- Job: holds the stator, rear shaft bearing and brake of a frameless motor that drives a robot joint.
- Datum: the motor plate's outer face, z = 0, z away from the gear.
- Motor plate: spigot 50 mm, 2 high; twelve M3 screws on 62 mm pass through it into the arm; 70 mm across.
- Stator: 50 mm, stack from z = 10 to 30, windings to z = 34 and up to 46.8 mm across. Air gap to the rotor 0.6 mm.
- Rear bearing 8 x 16 x 5 at z = 35 to 40; the 8 mm shaft runs on through the back.
- On the back, at z = 41.5: a brake, 36 mm across, three M2.5 on 30 mm; a cover, 55 mm across, four M2.5 on 48.5 mm. Phase leads come out at radius 20.5, midway between two of the cover's screws, where the cover has a groove for them.
- Torque 1.3 N m peak; the winding's heat must reach the arm.
- 400 a year.

With an air gap of 0.6 mm, the stator, the rear bearing and the plate's spigot must share one axis. So the housing is turned from 6061-T6 bar, and the stator's bore and the bearing's seat are cut in one chucking. The same 50.04 mm bore also fits over the spigot.

The stator is bonded in, against a step to 48 mm at z = 30. Peak torque loads the bond with only 52 N on 3,100 mm². Aluminium carries the heat along a 2.5 mm wall to the flange.

The flange is 69.6 mm across and 3.5 mm thick, with twelve clearance holes. The body behind it is 55 mm, like the cover.

The back wall is 6.5 mm thick. The blind M2.5 holes for the cover are drilled 5.1 mm deep and do not break through. The bearing's pocket ends in a lip with a 13 mm hole for the shaft, and a 4 mm hole lets the phase leads out.

The part in CadQuery (millimetres):

```python
"""Motor housing. Here z = 0 is the ring gear's seat in the arm; the brief's datum, the motor plate's outer face, lies at z = 11.5."""

import math
import cadquery as cq

PITCH = {2.5: 0.45}  # ISO 261
CLEARANCE = {3: 3.4}  # ISO 273, medium
BALL_BEARING = {688: (8, 16, 5)}  # ISO 15, rubber-sealed
LEAD_IN = 0.4

GEAR_OD, GEAR_PCD, GEAR_SCREWS = 70, 62, 12  # strain wave cup set
STATOR_D = 50
STACK = 20
BRAKE_PCD = 30
MOTOR_PLATE_TOP = 11.5
MOTOR_FLANGE_TOP = 15
STACK_Z, MOTOR_WALL_Z, MOTOR_END, MOTOR_D = 21.5, 46.5, 53, 55
CAN_PCD = 48.5
LEAD_WAY = (20.5 * math.cos(math.radians(-45)), 20.5 * math.sin(math.radians(-45)))  # the phase leads' hole

stator_r = (STATOR_D + 0.04) / 2
flange_r = (GEAR_OD - 0.4) / 2
motor_r = MOTOR_D / 2
bearing_r = BALL_BEARING[688][1] / 2

MOTOR_HOUSING = [
    (stator_r, MOTOR_PLATE_TOP + LEAD_IN),
    (stator_r + LEAD_IN, MOTOR_PLATE_TOP),
    (flange_r - LEAD_IN, MOTOR_PLATE_TOP),
    (flange_r, MOTOR_PLATE_TOP + LEAD_IN),
    (flange_r, MOTOR_FLANGE_TOP - LEAD_IN),
    (flange_r - LEAD_IN, MOTOR_FLANGE_TOP),
    (motor_r, MOTOR_FLANGE_TOP),
    (motor_r, MOTOR_END - LEAD_IN),
    (motor_r - LEAD_IN, MOTOR_END),
    (6.5, MOTOR_END),
    (6.5, MOTOR_WALL_Z + 5.1),
    (bearing_r, MOTOR_WALL_Z + 5.1),
    (bearing_r, MOTOR_WALL_Z + LEAD_IN),
    (bearing_r + LEAD_IN, MOTOR_WALL_Z),
    (24, MOTOR_WALL_Z),
    (24, STACK_Z + STACK),
    (stator_r, STACK_Z + STACK),
]

housing = cq.Workplane("XZ").polyline(MOTOR_HOUSING).close().revolve(360, (0, 0), (0, 1))

# Ring gear screws, through the flange
housing = (
    housing.faces("<Z").workplane(origin=(0, 0, 0))
    .polarArray(GEAR_PCD / 2, 0, 360, GEAR_SCREWS)
    .hole(CLEARANCE[3], MOTOR_FLANGE_TOP - MOTOR_PLATE_TOP)
)

# Threads are drawn at their major diameter. Under a blind thread the drill has gone deeper.
housing = (
    housing.faces(">Z").workplane(origin=(0, 0, 0))
    .polarArray(CAN_PCD / 2, 0, 360, 4)
    .cboreHole(2.5 - PITCH[2.5], 2.5, 4.4, 4.4 + 1.6 * PITCH[2.5])
)

# Brake screws and the phase leads' hole, through the end wall
housing = (
    housing.faces(">Z").workplane(origin=(0, 0, 0))
    .polarArray(BRAKE_PCD / 2, 90, 360, 3)
    .hole(2.5, MOTOR_END - MOTOR_WALL_Z)
)
result = (
    housing.faces(">Z").workplane(origin=(0, 0, 0))
    .pushPoints([LEAD_WAY])
    .hole(4, MOTOR_END - MOTOR_WALL_Z)
)
```
